Central body of a model-control servo. It carries motor, angle sensor and the gear shafts' lower ends. x from mid-length, z from the servo's base, mm.
- Passes a 41.5 x 20.8 frame opening; covers join at z 3 and z 18; four 2 mm screws pass at x ±18, y ±7.6.
- Motor at x −8.75: Ø17 x 13, face at z 16.5, nose Ø4.2, locating hole Ø1.6 at radius 5.5 toward −x. Its pinion, Ø3.8 with its top at z 19, drives a Ø15.4 wheel at x 0.25, z 17.75–18.55.
- Bushes Ø5 x 1.2: x 0.25, top z 17.7; x −8.75, top z 21.95, inside a turning Ø7.5 sleeve. Their Ø2 pins end at z 16.5 and 20.5.
- Bearing at x 11, bore 6, z 19.1–21.6, inner ring held: 167 N.
- Sensor below it: 11 x 9.2 x 4.6, spigot Ø4.4, shaft Ø3 up through the bearing, ear screws 12.9 apart.
- Circuit board 32.6 x 16, top z 3.3, soldered to the motor's tags.
- Lead grommet at +x: 6.1 wide, top z 3.5.
- 50,000 yearly.

So many seats on one deck call for a moulding: PA6-GF30, 1.0 mm walls with 0.6° draft, and a 1.5 mm deck cored from both sides.

The bearing stands on a hollow post. Its 167 N act 2.35 mm above the deck and bend the post's foot to about 14 MPa, counting the flat that lets the wheel pass. The post's bore also centres the sensor's spigot, so sensor and output share one axis.

The upper bush sits on a Ø7 bridge over the motor pinion, about 0.26 mm clear of the turning sleeve. The bridge is open toward the wheel. That window goes on through the deck, so the mould's core can form it. The wheel lies in a nest 0.5 mm deep.

A well 7 mm deep holds the motor, with a spot of glue to keep it in, and one peg enters its hole, so it fits one way and cannot turn. Two ledges with fences level the board and centre it across; the motor's tags place it lengthwise. Lips 0.8 mm high locate the upper cover with 0.05 mm of play.

CAD program (FreeCAD, mm):

```python
"""Middle case."""

import math
import FreeCAD as App
import Part
from FreeCAD import Vector

case_length, case_width, corner_r = 41, 20.2, 1.3  # at the lower seam, where it is widest
low_seam_z = 3
deck_z = 18
seam_break = 0.2
draft = 0.6
lead_in = 0.3
wall = 1.0
deck = 1.5
floor = 0.9
rib = 0.8
inside_r = 0.3
lip_height, lip_play, lip_x, lip_length, lip_taper = 0.8, 0.05, 12, 5, 5
screw_pitch_x = 36
screw_pitch_y = 15.2
screw_d = 2
screw_clear_d = 2.2


class Gear:
    def __init__(self, module, teeth, shift):
        self.module, self.teeth, self.shift = module, teeth, shift


shift = 0.4
motor_pinion, first_wheel = Gear(0.3, 10, shift), Gear(0.3, 50, -shift)
third_pinion, output_wheel = Gear(0.5, 12, shift), Gear(0.5, 31, -shift)
output_x = 11
centre_x = output_x - third_pinion.module * (third_pinion.teeth + output_wheel.teeth) / 2
motor_x = centre_x - motor_pinion.module * (motor_pinion.teeth + first_wheel.teeth) / 2
pin_d = 2
pin_top_z = 27.5
end_pin_length = 7
pin_end_play = 0.2
pin_lead_in = 0.15
seat_d, seat_length, seat_boss_d, seat_press = 5, 1.2, 7, 0.05  # seat_press holds for all that is pressed into plastic
nest_depth, nest_play, bridge_d, bridge_ceiling_z, window_offset = 0.5, 0.27, 7, 19.2, 1.1
first_length, second_length, third_length = 3.1, 4.25, 5.4  # of the pinions
grease = 0.05
ceiling_z = deck_z - deck
thrust_z = ceiling_z + seat_length
first_z = thrust_z + grease
second_z = first_z + first_length + third_length - second_length
bridge_z = second_z - grease
bearing_bore, bearing_width = 6, 2.5  # MR106, open
output_z = 19.1
post_foot_d = 7
ring_relief = 0.2
post_bore = 3.2
motor_d = 17
motor_length = 13
motor_play = 0.04
well_depth, well_wrap, well_play = 7, 3, 0.1
peg_radius = 5.5
peg_d = 1.5
peg_length = 1
motor_nose_d = 4.2
pot_length, pot_width, pot_height, pot_play = 11, 9.2, 4.6, 0.15
pot_spigot_d = 4.4
pot_spigot_length = 0.9
pot_spigot_play = 0.04
pot_ear = 1
pot_screw_pitch = 12.9
pot_screw_d = 1.7
pot_pilot_d, pot_pilot_depth, pot_boss_d = 1.4, 4.6, 3.4
pot_z = ceiling_z - pot_play
pot_ear_z = pot_z - pot_height + pot_ear
film_thickness = 0.2
board_width = 16
board_thickness = 0.8
board_top_z = ceiling_z - motor_length - film_thickness
board_z = board_top_z - board_thickness
ledge_x = 7.5
ledge_width = 1.2
ledge_reach = 0.7
fence_play = 0.1
lead_z = 2.2
relief_width = 6.2
relief_height = 2 * (lead_z - floor)
UP = Vector(0, 0, 1)
DOWN = Vector(0, 0, -1)


def tan(angle):
    return math.tan(math.radians(angle))


def rounded_outline(corners, z):
    """A closed wire through right-angled corners, each given as x, y and radius."""
    points = [Vector(x, y, z) for x, y, r in corners]
    arcs = []
    for i, (x, y, r) in enumerate(corners):
        p = points[i]
        back = (points[i - 1] - p).normalize()
        ahead = (points[(i + 1) % len(points)] - p).normalize()
        arcs.append((p + back * r, p + (back + ahead) * (r * (1 - math.sqrt(0.5))), p + ahead * r))
    edges = []
    for i, (start, middle, end) in enumerate(arcs):
        edges.append(Part.Arc(start, middle, end).toShape())
        edges.append(Part.LineSegment(end, arcs[(i + 1) % len(arcs)][0]).toShape())
    return Part.Wire(edges)


def drafted_block(x, y, length, width, z, height, angle):
    """A block centred on x, y that narrows away from z, downward if the height is negative."""
    outlines = []
    for h in (0, height):
        a = length / 2 - abs(h) * tan(angle)
        b = width / 2 - abs(h) * tan(angle)
        corners = [Vector(x + i * a, y + j * b, z + h) for i, j in ((-1, -1), (1, -1), (1, 1), (-1, 1))]
        outlines.append(Part.makePolygon(corners + corners[:1]))
    return Part.makeLoft(outlines, True, True)


def seat(place, direction, d, depth, lead):
    """A flat-bottomed seat with a lead-in, to be cut."""
    bore = Part.makeCylinder(d / 2, depth, place, direction)
    return bore.fuse(Part.makeCone(d / 2 + lead, d / 2, lead, place, direction))


def countersunk_hole(place, r, sink_r, depth, angle):
    """A hole that goes up from its countersink, to be cut."""
    bore = Part.makeCylinder(r, depth, place)
    return bore.fuse(Part.makeCone(sink_r, r, (sink_r - r) / tan(angle / 2), place))


def lean(z):
    """How far the draft has drawn the case's outside in at this height."""
    return abs(z - low_seam_z) * tan(draft)


def inside_x(z):
    return case_length / 2 - lean(z) - wall


def inside_y(z):
    return case_width / 2 - lean(z) - wall


def case_outline(z, inset=0):
    x = case_length / 2 - lean(z) - inset
    y = case_width / 2 - lean(z) - inset
    r = corner_r - lean(z) - inset
    return rounded_outline([(x, -y, r), (x, y, r), (-x, y, r), (-x, -y, r)], z)


def room_outline(z, block_r):
    """The inside of the case, with a block in each corner round the screw."""
    x, y, r = inside_x(z), inside_y(z), wall / 2
    block_x, block_y = screw_pitch_x / 2 - block_r, screw_pitch_y / 2 - block_r
    return rounded_outline([
        (x, block_y, r), (block_x, block_y, block_r), (block_x, y, r),
        (-block_x, y, r), (-block_x, block_y, block_r), (-x, block_y, r),
        (-x, -block_y, r), (-block_x, -block_y, block_r), (-block_x, -y, r),
        (block_x, -y, r), (block_x, -block_y, block_r), (x, -block_y, r)], z)


def room(mouth_z, end_z, block_r):
    """The drafted inside of a case part, rounded at its closed end."""
    end_r = block_r + abs(end_z - mouth_z) * tan(draft)
    inside = Part.makeLoft([room_outline(mouth_z, block_r), room_outline(end_z, end_r)], True, True)
    return inside.makeFillet(inside_r, [e for e in inside.Edges if abs(e.CenterOfMass.z - end_z) < 0.01])


def window():
    """The bridge's opening toward the first wheel. It goes on through the deck, so that the mould's core can form it."""
    height = bridge_ceiling_z - ceiling_z
    r = bridge_d / 2 + 0.1
    cone = Part.makeCone(r, r - height * tan(draft), height, Vector(motor_x, 0, ceiling_z))
    return cone.common(drafted_block(motor_x + window_offset + bridge_d / 2, 0, bridge_d, 2 * bridge_d,
                                     ceiling_z, height, draft))


def notch(height):
    """For the strain relief, upward or downward from the lower seam."""
    return drafted_block(case_length / 2 - wall / 2, 0, 2 * wall, relief_width, low_seam_z, height, draft)


def tip_d(gear):
    return gear.module * (gear.teeth + 2 + 2 * gear.shift)


well_r = (motor_d + well_play) / 2
top_break = seam_break / 2
case = Part.makeLoft([case_outline(low_seam_z), case_outline(deck_z - top_break), case_outline(deck_z, top_break)],
                     True, True)

# All within the walls
case = case.cut(room(low_seam_z, ceiling_z, screw_d))
in_wall_x, in_wall_y = inside_x(ceiling_z) + wall / 2, inside_y(ceiling_z) + wall / 2

# Motor well: a bulkhead, a rib opposite, a pad under the centre pin, and the peg
octagons = []
for h in (0, well_depth):
    r = (well_r + wall - h * tan(draft)) / math.cos(math.radians(22.5))
    corners = []
    for i in range(8):
        angle = math.radians(22.5 + 45 * i)
        corners.append(Vector(motor_x + r * math.cos(angle), r * math.sin(angle), ceiling_z - h))
    octagons.append(Part.makePolygon(corners + corners[:1]))
bulkhead = Part.makeLoft(octagons, True, True).common(
    drafted_block(motor_x - well_wrap + motor_d / 2, 0, motor_d, 2 * in_wall_y, ceiling_z, -well_depth, draft))
well_rib = drafted_block((motor_x - in_wall_x) / 2, 0, in_wall_x + motor_x, wall, ceiling_z, -well_depth, draft)
pad = Part.makeCylinder(seat_boss_d / 2, wall, Vector(centre_x, 0, ceiling_z - wall))
case = case.multiFuse([bulkhead, well_rib, pad]).removeSplitter()
well_mouth = Vector(motor_x, 0, ceiling_z - well_depth)
case = case.cut(Part.makeCone(well_r + well_depth * tan(draft), well_r, well_depth, well_mouth))
case = case.cut(Part.makeCone(well_r + lead_in, well_r, lead_in, well_mouth))
peg = Part.makeCylinder(peg_d / 2, peg_length, Vector(motor_x - peg_radius, 0, ceiling_z - peg_length))
peg = peg.makeChamfer(lead_in, [e for e in peg.Edges if e.CenterOfMass.z < ceiling_z - peg_length + 0.01])
case = case.fuse(peg)

# Potentiometer pocket: two ribs, and two bosses for its ears, tied to the walls
pocket = []
boss_height = ceiling_z - pot_ear_z
for side in (1, -1):
    rib_x = output_x + side * (pot_length + 2 * pot_play + rib) / 2
    pocket.append(Part.makeBox(rib, 2 / 3 * pot_width, pot_height / 2,
                               Vector(rib_x - rib / 2, -pot_width / 3, ceiling_z - pot_height / 2)))
    pocket.append(Part.makeCone(pot_boss_d / 2, pot_boss_d / 2 - boss_height * tan(draft), boss_height,
                                Vector(output_x, side * pot_screw_pitch / 2, ceiling_z), DOWN))
    pocket.append(drafted_block(output_x, side * (pot_screw_pitch / 2 + in_wall_y) / 2,
                                2 * rib, in_wall_y - pot_screw_pitch / 2, ceiling_z, -boss_height, draft))
case = case.multiFuse(pocket).removeSplitter()
for side in (1, -1):
    case = case.cut(countersunk_hole(Vector(output_x, side * pot_screw_pitch / 2, pot_ear_z),
                                     pot_pilot_d / 2, pot_screw_d / 2, pot_pilot_depth, 60))

# Ledges for the board, each with a fence that centres it, and the notch for the lead
ledge_y = board_width / 2 - ledge_reach - (ceiling_z - board_top_z) * tan(draft)
ledges = [drafted_block(ledge_x, side * (ledge_y + in_wall_y) / 2, ledge_width, in_wall_y - ledge_y,
                        ceiling_z, board_top_z - ceiling_z, draft) for side in (1, -1)]
fence_y, fence_back = board_width / 2 + fence_play, inside_y(low_seam_z) - fence_play
profile = [(fence_y, board_top_z), (fence_y, board_z + lead_in), (fence_y + lead_in, board_z), (fence_back, board_z),
           (fence_back, low_seam_z), (in_wall_y, low_seam_z), (in_wall_y, board_top_z), (fence_y, board_top_z)]
fence = Part.Face(Part.makePolygon([Vector(ledge_x - rib / 2, y, z) for y, z in profile])).extrude(Vector(rib, 0, 0))
case = case.multiFuse(ledges + [fence, fence.mirror(Vector(0, 0, 0), Vector(0, 1, 0))]).removeSplitter()
case = case.cut(notch(lead_z + relief_height / 2 - low_seam_z))

# Lips that locate the gear cover
lips = []
for side in (1, -1):
    for x in (-lip_x, lip_x):
        lips.append(drafted_block(x, side * (inside_y(deck_z) - lip_play - rib / 2), lip_length, rib,
                                  deck_z, lip_height, lip_taper))
    lips.append(drafted_block(side * (inside_x(deck_z) - lip_play - rib / 2), 0, rib, 2 * lip_length,
                              deck_z, lip_height, lip_taper))
case = case.multiFuse(lips)

# Post for the lower bearing, with a flat where the first wheel passes
post_top, nest_r = output_z + bearing_width - ring_relief, tip_d(first_wheel) / 2 + nest_play
post = Part.makeCylinder((bearing_bore + seat_press) / 2, post_top - deck_z, Vector(output_x, 0, deck_z))
post = post.makeChamfer(lead_in, [e for e in post.Edges if e.CenterOfMass.z > post_top - 0.01])
post = post.fuse(Part.makeCylinder(post_foot_d / 2, output_z - deck_z, Vector(output_x, 0, deck_z))).removeSplitter()
flat_x = centre_x + nest_r + grease
post = post.cut(Part.makeBox(10, 20, 10, Vector(flat_x - 10, -10, deck_z - 1)))
case = case.fuse(post).removeSplitter()

# It is bored for the potentiometer's shaft, and centres its spigot
post_base = Vector(output_x, 0, ceiling_z)
case = case.cut(seat(post_base, UP, pot_spigot_d + pot_spigot_play, pot_spigot_length, lead_in))
case = case.cut(Part.makeCylinder(post_bore / 2, post_top - ceiling_z, post_base))

# Bridge over the motor pinion, with the seat of the end pin's bush
bridge_height = bridge_z - deck_z
case = case.fuse(Part.makeCone(bridge_d / 2, bridge_d / 2 - bridge_height * tan(draft), bridge_height,
                               Vector(motor_x, 0, deck_z))).removeSplitter()
bridge_top = Vector(motor_x, 0, bridge_z)
case = case.cut(seat(bridge_top, DOWN, seat_d - seat_press, seat_length, pin_lead_in))
case = case.cut(Part.makeCylinder(pin_d / 2 + pin_lead_in, bridge_z - pin_top_z + end_pin_length + pin_end_play,
                                  bridge_top, DOWN))
case = case.cut(countersunk_hole(Vector(motor_x, 0, ceiling_z), (motor_nose_d + motor_play) / 2,
                                 motor_nose_d / 2 + lead_in, bridge_ceiling_z - ceiling_z, 90))
case = case.cut(window())

# Nest of the first wheel, and seat of the centre pin's bush
nest_floor = Vector(centre_x, 0, deck_z - nest_depth)
case = case.cut(Part.makeCylinder(nest_r, nest_depth, nest_floor))
case = case.cut(seat(nest_floor, DOWN, seat_d - seat_press, deck - nest_depth, pin_lead_in))

# Passages of the case screws
for x in (-screw_pitch_x / 2, screw_pitch_x / 2):
    for y in (-screw_pitch_y / 2, screw_pitch_y / 2):
        case = case.cut(countersunk_hole(Vector(x, y, low_seam_z), screw_clear_d / 2, screw_clear_d / 2 + lead_in,
                                         deck_z - low_seam_z, 90))

result = case.removeSplitter()
Part.show(result)
```
